Each radiator of a satellite's L-band array stands in an upturned metal cup that is part of the electrical ground. The ground plane's top is the datum. The cup's mouth rests there, around a fixing ring 196.7 mm in outside diameter and 8 mm high. A conducting sleeve 45 mm across ends at 160.5 mm, where the closed end of the cup must touch it, and a 40 mm rod continues out through that end. The nearest cups have their axes 212 mm away. The cup carries only itself at 9.4 g, in vacuum and sunlight, and forty-eight are made a year.

Forty-eight round, deep, thin cups a year suit spinning: one former, no press tool, and no seam in the path of the current. I use 1.5 mm aluminium 5052, bought annealed, because H32 sheet is apt to crack in so deep a spinning. It is spun in two stages, with an anneal between them, because the cup is nearly as deep as it is wide, and I paint it with the contact faces masked.

The inside is 197 mm across, which leaves 0.15 mm all round the fixing ring for adhesive. Outside it is 200 mm, so neighbouring cups stand 12 mm apart. The inside depth of 160.5 mm brings the end down onto the sleeve just as the mouth meets the ground plane. A 40.4 mm hole passes the rod but not the sleeve, so the sleeve's end has metal to bond to. The corner is 4 mm inside, easy for the roller. The cup weighs about 0.5 kg, and at 9.4 g pulls on its ring with less than 50 N.

A 6 mm hole through the wall vents the cup. Without it, a cup bonded to its ring and to the sleeve shuts in 4.6 litres of air, which in vacuum can push the closed end outward with 2.9 kN, some sixty times the launch load. With it, where the pressure outside falls by 5 kPa a second in the climb, the air inside lags by about 0.2 kPa and pushes with some 6 N. The hole is drilled before painting, 20 mm from the mouth, where its edge clears the ring and the adhesive by 9 mm.

The model, in FreeCAD:

```python
"""Helix base: the radiator's cup, drawn mouth up. z = 0 is the inner face of its closed end; the mouth, which rests on the ground plane, is at z = 160.5."""

import math
import FreeCAD as App
import Part
from FreeCAD import Vector

CUP_D = 200
CUP_H = 162
CUP_T = 1.5
ROD_D = 40
VENT_D = 6
VENT_UP = 20  # from the mouth to the vent's axis, clear of the fixing ring
BEND_R = 4  # the bend's inner radius

rod_r = ROD_D / 2 + 0.2
outer_r = CUP_D / 2
inner_r = outer_r - CUP_T
mouth = CUP_H - CUP_T
bend_x = inner_r - BEND_R  # the bend's centre is at (bend_x, 0, BEND_R)


def on_bend(radius, angle):
    """The point of the bend at this radius and angle, in the XZ plane."""
    a = math.radians(angle)
    return Vector(bend_x + radius * math.cos(a), 0, BEND_R + radius * math.sin(a))


# The section of the sheet, from the rod's hole to the mouth and back
p1 = Vector(rod_r, 0, 0)
p2 = Vector(bend_x, 0, 0)
p3 = Vector(inner_r, 0, BEND_R)
p4 = Vector(inner_r, 0, mouth)
p5 = Vector(outer_r, 0, mouth)
p6 = Vector(outer_r, 0, BEND_R)
p7 = Vector(bend_x, 0, -CUP_T)
p8 = Vector(rod_r, 0, -CUP_T)
section = Part.Face(Part.Wire([
    Part.LineSegment(p1, p2).toShape(),
    Part.Arc(p2, on_bend(BEND_R, -45), p3).toShape(),
    Part.LineSegment(p3, p4).toShape(),
    Part.LineSegment(p4, p5).toShape(),
    Part.LineSegment(p5, p6).toShape(),
    Part.Arc(p6, on_bend(BEND_R + CUP_T, -45), p7).toShape(),
    Part.LineSegment(p7, p8).toShape(),
    Part.LineSegment(p8, p1).toShape(),
]))

cup = section.revolve(Vector(0, 0, 0), Vector(0, 0, 1), 360)
vent = Part.makeCylinder(VENT_D / 2, 4 * CUP_T, Vector(outer_r - 2 * CUP_T, 0, mouth - VENT_UP), Vector(1, 0, 0))
cup = cup.cut(vent)  # the vent, through one side only

result = cup
Part.show(result)
```
